Heights are from the underside of the fork's crown plate.
- Job: carry and turn the front wheel fork of a 450 kg sweeper.
- Crown: mild steel, 10 thick; its hole can be cut to suit. The stem is fixed in it for good.
- Two taper roller bearings, 35 bore and 18 wide: cones at 32 to 50 and 167 to 185. The lower is pressed on, the upper drawn on by an M35 x 1.5 nut, 8 high.
- Lip seal on 45 diameter, at 20 to 27.
- Chain sprocket: bore 20, 25 long, foot at 198, with a 6 x 6 x 22 key, held by an M8 end bolt and washer.
- Loads: 1,500 N sideways at the floor, 242 below the crown; 80 N m of steering torque.
- 300 a year.

The kerb blow rules. At the top of the crown it bends the stem with 1,500 x 252 = 378 N m. The 28 mm spigot that is welded into the crown would see 175 MPa by itself. S235 would leave little margin; S355 leaves a factor of two and welds without fuss.

It is turned in steps from one bar. A 45 mm collar stands on the crown, carries the lip seal and stops the lower bearing. The bearing seats are ground: 35.02 mm below for a press fit, 35.01 above so the nut can draw the cone on. Between them the stem drops to 34.2, so the lower cone slides freely once it is past the upper seat, and less is ground.

The upper seat runs on to 198 mm, which leaves length for the nut and a shoulder for the sprocket. The 20 mm end is 24.5 long, half a millimetre short of the sprocket, so the washer clamps it. It has a 3.5 mm deep key seat and an M8 thread.

The model, in FreeCAD:

```python
"""Steering stem."""

import FreeCAD as App
import Part
from FreeCAD import Vector

UP = Vector(0, 0, 1)
ASTERN = Vector(1, 0, 0)
PITCH = {3: 0.5, 4: 0.7, 5: 0.8, 6: 1, 8: 1.25, 10: 1.5, 12: 1.75}
TAP_DRILL = {3: 2.5, 4: 3.3, 5: 4.2, 6: 5, 8: 6.8, 10: 8.5, 12: 10.2}
LEAD_IN = 0.6
JOURNAL = 20
CROWN_T = 10
STEM = [(28, CROWN_T), (45, 32), (35.02, 51), (34.2, 163), (35.01, 198), (20, 222.5)]  # the lower cone is pressed on (m5), the upper one drawn on by the nut (k5)
STEM_KEY_Z = 210


def stepped(steps):
    """The line (radius, z) of a turned surface, with a lead-in on every outer corner."""
    line, z = [], 0
    for k, (d, to) in enumerate(steps):
        low, high = [min(max((d - steps[n][0]) / 2, 0), LEAD_IN) if 0 <= n < len(steps) else LEAD_IN for n in (k - 1, k + 1)]
        line += [(d / 2 - low, z), (d / 2, z + low), (d / 2, to - high), (d / 2 - high, to)]
        z = to
    return list(dict.fromkeys((round(r, 4), round(z, 4)) for r, z in line))


def turned(corners):
    """A solid turned about the z axis from corners (radius, z)."""
    points = [Vector(r, 0, z) for r, z in corners]
    face = Part.Face(Part.makePolygon(points + points[:1]))
    return face.revolve(Vector(0, 0, 0), UP, 360)


def drilled_depth(d, depth):
    return depth + 3 * PITCH[d]


def blind_threads(body, places, d, depth):
    r, full = TAP_DRILL[d] / 2, drilled_depth(d, depth)
    cutter = turned([(0, 0), (d / 2, 0), (d / 2, -depth), (r, -depth), (r, -full), (0, -full - 0.6 * r)])
    for place in places:
        body = body.cut(cutter.translated(place))
    return body


KEYS = {15: (5, 9.8), 20: (6, 12.8), 25: (8, 15.8)}  # shaft: key width and keyway floor from the axis, DIN 6885
KEY_L, KEYSEAT_DEEP = 22, 3.5


def keyseat(body, z):
    x, r = JOURNAL / 2 - KEYSEAT_DEEP, KEYS[JOURNAL][0] / 2
    low, high = z - KEY_L / 2, z + KEY_L / 2
    a, b = Vector(x, -r, low + r), Vector(x, r, low + r)
    c, d = Vector(x, r, high - r), Vector(x, -r, high - r)
    seat = Part.Wire([
        Part.Arc(a, Vector(x, 0, low), b).toShape(),
        Part.LineSegment(b, c).toShape(),
        Part.Arc(c, Vector(x, 0, high), d).toShape(),
        Part.LineSegment(d, a).toShape(),
    ])
    return body.cut(Part.Face(seat).extrude(ASTERN * (KEYSEAT_DEEP + 1)))


STEM_THREADS = ([Vector(0, 0, STEM[-1][1])], 8, 16)


def make_steering_stem():
    stem = turned(stepped(STEM) + [(0, STEM[-1][1]), (0, 0)])
    stem = blind_threads(stem, *STEM_THREADS)
    return keyseat(stem, STEM_KEY_Z)


result = make_steering_stem()
Part.show(result)
```
